A walking robot's battery slides in through a doorway in its rear wall. This cover shuts the doorway and keeps the pack from sliding back.

All positions are from the doorway's lower middle, on the wall's outer face.
- Doorway: 90 mm wide, 52 mm high.
- M3 threads in the wall at 52 mm to either side, 28 mm up. The wall is 60 mm high.
- The pack is 47 mm wide and 25 mm high, stands on the floor, and ends 24 mm inside.
- Two 5 mm leads leave its end 18 mm up, 9 and 18 mm to one side, and bow back toward the cover. They must not be pinched.
- A foam pad, 40 × 10 × 3 mm, goes between cover and pack and should be squeezed to 2 mm.
- With the robot's nose up, the 290 g pack pushes with 2.8 N.
- Opened by hand tool at each battery change, after about half an hour's run. Two robots are made a year.

The cover has to find its own place and reach 24 mm inward past the leads. A PETG print does both in one piece.

The plate is 116 × 56 × 2.4 mm, so it overlaps the doorway by 13 mm at each side and carries two 3.4 mm screw holes. A rim, 2 mm high and 1.8 mm thick, enters the doorway with 0.3 mm of play all round. Its chamfered edge leads it in. Off both sideways and in height, the cover sits up to 0.42 mm from its place. The screws have 0.2 mm of play in their holes, so they shift it by the last 0.22 mm at most, and hold it.

A block of 40 × 10 mm stands 22 mm inward and leaves 2 mm for the squeezed foam. It is centred 7 mm up and ends at 12 mm. The leads' lower sides are at 15.5 mm, so 3.5 mm stays free.

Rim and block both rise from the inner side. The cover is printed lying on its outer face, without support.

The model, in CadQuery:

```python
"""Hatch. Shuts the doorway, in which its rim locates it; a cushion on its boss keeps the battery home.

The origin is on the wall's outer face, midway between the screws and 28 mm above the doorway's lower middle; y points up and z inward.
"""

import cadquery as cq

WALL = 2.4
DOOR_W, DOOR_H = 90, 52  # finger and thumb pass on either side of the pack, and reach its plug
HATCH, HATCH_BOLTS, HATCH_Z = (116, 56), 104, 28
BATTERY_INSET = 24
CUSHION = (40, 10, 2)  # foam 3 thick, as the hatch squeezes it
CUSHION_Z = 7
LIP_H, LIP_T, LIP_PLAY = 2, 1.8, 0.3  # the rim that enters the doorway

plate = (
    cq.Workplane("XY")
    .rect(*HATCH)
    .extrude(-WALL)
    .edges("|Z")
    .fillet(3)
    .pushPoints([(-HATCH_BOLTS / 2, 0), (HATCH_BOLTS / 2, 0)])
    .hole(2 * 1.7)
)

doorway = cq.Workplane("XY", origin=(0, DOOR_H / 2 - HATCH_Z, 0))
opening = doorway.rect(DOOR_W - 2 * (LIP_PLAY + LIP_T), DOOR_H - 2 * (LIP_PLAY + LIP_T)).extrude(LIP_H)
lip = (
    doorway.rect(DOOR_W - 2 * LIP_PLAY, DOOR_H - 2 * LIP_PLAY)
    .extrude(LIP_H)
    .faces(">Z")
    .edges()
    .chamfer(0.6)
    .cut(opening)
)

boss = cq.Workplane("XY", origin=(0, CUSHION_Z - HATCH_Z, 0)).box(
    CUSHION[0], CUSHION[1], BATTERY_INSET - CUSHION[2], centered=(True, True, False)
)

result = plate.union(lip).union(boss)
```
